Squeezed shut by hand, this hinged rear cover of a network jack presses a wire cap home and guides a cable clamp. All positions are from the middle of the jack's face. It turns through 100 degrees in 1.2 mm seats 14.7 back and 8.75 up, under a panel latch 9.8 wide, whose hooks, 8.2 back, need 1.5 of downward travel and whose ribs hang over the hinge at 9.7 up. The cap's flat back ends 23.65 back and resists with 100 N, bearing low on the jaw while it is still 20 degrees open. Its top edge, 7.9 up, has a 0.6 bevel, and the wires' ends come out of its top up to 20.6 back. The clamp slides vertically on flanges 11.1 wide, 25.8 to 27 back; its spring pawl, 8.4 wide and 0.25 thick, stands 24.6 back and thrusts upward with 45 N at 8.2 up. Shut, the cover must lock by itself to the lower jaw, whose flat sides stand 4.75 from the middle and have grooves 3.7 below the axis. A cable of up to 8.5 passes through. 1,000,000 a year.

I cast this in zinc, nickel plated, because hinge bar, press wall, slots and lock then come in one piece. The 1.1 mm bar is cast on, with a flat on top to give the latch its travel.

The wall that presses the cap hangs from the roof alone. With the cap bearing low on it, its root is the weak section, so a haunch thickens the roof there from 1.15 to 1.65 mm between the grip grooves, with a 1 mm radius in the corner.

Zinc can spring only a little. Long slits therefore free the sides from the press wall, and they spread 0.2 mm to let 0.3 mm barbs pass the lower jaw's flat sides. The barbs have a 15 degree lead-in and a 25 degree catch, so the jaw shuts easily and can still be pulled open.

A T-slot guides the clamp's flanges, with ledges at the bottom as its end stop. A second, narrow slot takes the pawl, and two ledges above its leaf take the 45 N.

The model, in CadQuery:

```python
"""Upper jaw."""

import cadquery as cq
from math import cos, radians, sin, tan

WIDTH, LENGTH, HEIGHT = 14.5, 29, 19.5
SIDE, TOP = WIDTH / 2, HEIGHT / 2
DRAFT, PLAY, EDGE_R, CORNER_R = 0.5, 0.1, 0.3, 1
BODY_L = 16.4
SLOPE = 48
LEAD_IN = 0.2
PIVOT, BAR_R = (14.7, 8.75), 0.55
EAR_R, EAR_X, EAR_RAKE = 0.65, 6.5, 52
BAR_FLAT = 0.3
JAW_Y, JAW_NOTCH_Y = BODY_L + PLAY, 18.9
JAW_INSIDE_X, JAW_INSIDE_Z = 6.35, 8.6
RAIL_X, RAIL_Y, RAIL_END = 4.85, 27.15, -7.2
SEAM = [(JAW_Y, 1.85), (17.3, 1.85), (RAIL_Y, -1.9)]
GRIPS, GRIP_W, GRIP_DEPTH, GRIP_DRAFT = [(20.9, 6), (23.1, 8.8)], 0.85, 0.25, 20
EYE_X, EYE_Z = (5.55, 6.6), (-4.6, -2.65)
PRESS_Y, WALL_X = 23.85, JAW_INSIDE_X + PLAY
HAUNCH_Y, HAUNCH_Z, HAUNCH_R = (21, 21.8), 8.1, 1  # the upper jaw's roof thickens behind the wires' ends
CROWN_Z = 4.3
LOBE_X = 4.1
LOBE_Z = -1.4
SLIT_X, SLIT_Z, SLIT_RISE, SLIT_R, LEG_Y = 4.9, 9.1, 12, 0.5, 25.85
LOCK_Z, LOCK_H, LOCK_RAKE, LOCK_RAMP = -3.7, 0.3, 25, 15  # barbs on the upper jaw, grooves in the lower jaw's flat sides
CABLE_Z = 0.55
FLANGE_Y = (25.8, 27)
SLIDER_END = -0.2
SINK = 1.2
SLOT_X, SLOT_Y = 5.75, (25.65, RAIL_Y)
RECESS_X = 3.4
PAWL_T = 0.25
PAWL_Y = 24.6
PAWL_NECK_X = 1.95
LANCE_GAP = 0.3
PAWL_WING_X = 4.2
LEDGE_Y = 26.65
LEDGE_Z = (8.2, 9.5)
LATCH_X = 9.8 / 2


def span(u):
    """A range; a single number u reaches from -u to u."""
    return u if isinstance(u, tuple) else (-u, u)


def block(x, y, z):
    """Box between three ranges."""
    x = span(x)
    return cq.Workplane("XY", origin=(x[0], y[0], z[0])).box(
        x[1] - x[0], y[1] - y[0], z[1] - z[0], centered=False
    )


def drafted(x, y, z, depth, rise=0):
    """Block with its ranges measured at z; it widens downward by the draft."""
    x = span(x)
    grow = 2 * depth * tan(radians(DRAFT))
    return (
        cq.Workplane("XY", origin=(sum(x) / 2, sum(y) / 2, z - depth))
        .rect(x[1] - x[0] + grow, y[1] - y[0] + grow)
        .extrude(depth + rise, taper=DRAFT)
    )


def outline(x, *points):
    """Side view (y, z), extruded from -x to x."""
    return cq.Workplane("YZ", origin=(-x, 0, 0)).polyline(points).close().extrude(2 * x)


def corner(y, z):
    return cq.selectors.NearestToPointSelector((0, y, z))


def lies_at(edge, x):
    return abs(abs(edge.Center().x) - x) < 0.01


def on_rim(edge):
    c = edge.Center()
    return (c.y > LENGTH - CORNER_R / 2 or c.z > TOP - PLAY) and (
        lies_at(edge, SIDE) or lies_at(edge, RAIL_X) or c.z < RAIL_END + CORNER_R
    )


def jaw_side(rear):
    """Side view of a jaw: ear, front edge and seam, then its own rear points."""
    reach = EAR_R / sin(radians((EAR_RAKE + SLOPE) / 2))
    angle = radians(180 + (EAR_RAKE - SLOPE) / 2)
    nose = (PIVOT[0] + reach * cos(angle), PIVOT[1] + reach * sin(angle))
    ear = [
        (nose[0] + (TOP - nose[1]) / tan(radians(EAR_RAKE)), TOP),
        nose,
        (JAW_Y, nose[1] - (JAW_Y - nose[0]) * tan(radians(SLOPE))),
    ]
    return (
        outline(SIDE, *ear, *SEAM[:2], *rear)
        .edges(corner(*nose)).fillet(EAR_R)
        .edges(corner(*rear[-1])).fillet(CORNER_R)
    )


def jaw_features(jaw):
    """Hollow, hinge notch, grip grooves and hinge bar."""
    hollow = (
        drafted(JAW_INSIDE_X, (0, PRESS_Y), JAW_INSIDE_Z, HEIGHT)
        .edges().fillet(EDGE_R)
        .union(drafted(EAR_X, (0, JAW_NOTCH_Y), TOP, HEIGHT))
    )
    jaw = jaw.cut(hollow)
    inset = 2 * GRIP_DEPTH * tan(radians(GRIP_DRAFT))
    for y, length in GRIPS:
        grip = (
            cq.Workplane("XY", origin=(0, y, TOP))
            .slot2D(length, GRIP_W)
            .workplane(offset=-GRIP_DEPTH)
            .slot2D(length - inset, GRIP_W - inset)
            .loft(ruled=True)
        )
        jaw = jaw.cut(grip)
    bar_x = SIDE - EDGE_R
    bar = cq.Workplane("YZ", origin=(-bar_x, *PIVOT)).circle(BAR_R).extrude(2 * bar_x)
    return jaw.union(bar)


def barb():
    """Section of the lock's barb on the rail's inner face: raked catch, land, lead-in."""
    crest = RAIL_X - LOCK_H
    return [
        (RAIL_X, LOCK_Z + LOCK_H * tan(radians(LOCK_RAKE))),
        (crest, LOCK_Z),
        (crest, LOCK_Z - LEAD_IN),
        (RAIL_X, LOCK_Z - LEAD_IN - LOCK_H / tan(radians(LOCK_RAMP))),
    ]


def slider_slot():
    depth = TOP - SLIDER_END + SINK
    inset = depth * tan(radians(DRAFT))
    width, length = 2 * SLOT_X, SLOT_Y[1] - SLOT_Y[0]
    plan = cq.Sketch().rect(width, length).vertices().fillet(EDGE_R)
    floor = cq.Sketch().rect(width - 2 * inset, length - 2 * inset).vertices().fillet(EDGE_R - inset)
    return (
        cq.Workplane("XY", origin=(0, sum(SLOT_Y) / 2, TOP))
        .placeSketch(plan, floor.moved(cq.Location(cq.Vector(0, 0, -depth))))
        .loft(ruled=True)
    )


jaw = jaw_side([SEAM[2], (RAIL_Y + PLAY / 2, RAIL_END), (LENGTH, RAIL_END), (LENGTH, TOP)])

# two rails, and the T-slot of the slider with its end ledges
jaw = jaw.cut(block(RAIL_X, (FLANGE_Y[1], LENGTH), (-TOP, TOP))).cut(slider_slot())
jaw = jaw.edges("<Z and |Y").fillet(CORNER_R)
jaw = jaw.edges().filter(on_rim).fillet(EDGE_R)
jaw = jaw_features(jaw)

# the press wall hangs from the roof alone; a haunch over the cap's bevel carries its root
haunch = outline(
    WALL_X,
    (HAUNCH_Y[0], JAW_INSIDE_Z),
    (HAUNCH_Y[1], HAUNCH_Z),
    (PRESS_Y, HAUNCH_Z),
    (PRESS_Y + PLAY, CROWN_Z),
    (PAWL_Y, JAW_INSIDE_Z),
)
jaw = jaw.union(haunch.edges(corner(PRESS_Y, HAUNCH_Z)).fillet(HAUNCH_R))

# a flat on the bar gives the latch its travel
flat_z = PIVOT[1] + BAR_FLAT
jaw = jaw.cut(block(LATCH_X + PLAY, (0, BODY_L), (flat_z, flat_z + BAR_R)))

# the cable's arch in the press wall, between two lobes that press the cap
for y, crown in ((PAWL_Y, TOP), (JAW_NOTCH_Y, CROWN_Z)):
    arch = (
        cq.Workplane("XZ", origin=(0, RAIL_Y, -TOP))
        .slot2D(2 * (TOP + CABLE_Z + RAIL_X), 2 * RAIL_X, 90)
        .extrude(RAIL_Y - y)
        .intersect(block(LOBE_X, (y, RAIL_Y), (-TOP, crown)))
    )
    jaw = jaw.cut(arch)
jaw = jaw.cut(block(RAIL_X, (JAW_NOTCH_Y, RAIL_Y), (-TOP, -LOBE_Z)))

# lock: slits free the sides and thin the roof toward the slot's corner; the legs under the slot carry the barbs
above = (
    cq.Workplane("XY", origin=(0, SLOT_Y[0], SLIT_Z))
    .transformed(rotate=(SLIT_RISE, 0, 0))
    .rect(WIDTH, LENGTH)
    .extrude(TOP)
)
slit = (
    drafted(
        (SLIT_X, JAW_INSIDE_X),
        (JAW_NOTCH_Y, FLANGE_Y[1] - PLAY),
        JAW_INSIDE_Z,
        HEIGHT,
        rise=SLIT_Z - JAW_INSIDE_Z,
    )
    .cut(above)
    .edges()
    .filter(lambda e: e.Center().z > 0 and abs(e.tangentAt(0.5).y) > 0.5)
    .fillet(SLIT_R)
)
jaw = jaw.cut(slit).cut(slit.mirror("YZ"))
leg = (
    cq.Workplane("XZ", origin=(0, RAIL_Y + PLAY, 0))
    .polyline([
        (RAIL_X, SLIDER_END - SINK),
        *barb(),
        (EYE_X[0], barb()[-1][1]),
        (EYE_X[0], SLIDER_END - SINK),
    ])
    .close()
    .extrude(RAIL_Y + PLAY - LEG_Y)
)
jaw = jaw.union(leg).union(leg.mirror("YZ"))

# T-slot of the pawl, ledges that take the thrust of its leaf, and the notch for its curl
for x, y in ((PAWL_WING_X + PLAY / 2, PAWL_Y + PAWL_T + PLAY / 2), (RECESS_X, FLANGE_Y[1])):
    jaw = jaw.cut(drafted(x, (PAWL_Y, y), LEDGE_Z[0], LEDGE_Z[0]))
jaw = jaw.union(block(RECESS_X - PLAY, (SLOT_Y[0] - PLAY, LEDGE_Y), LEDGE_Z))
jaw = jaw.cut(block(PAWL_NECK_X + LANCE_GAP, (PAWL_Y, FLANGE_Y[1]), (LEDGE_Z[0], TOP)))
eye = block(EYE_X, (RAIL_Y, LENGTH), EYE_Z)
jaw = jaw.cut(eye).cut(eye.mirror("YZ"))

result = jaw
```
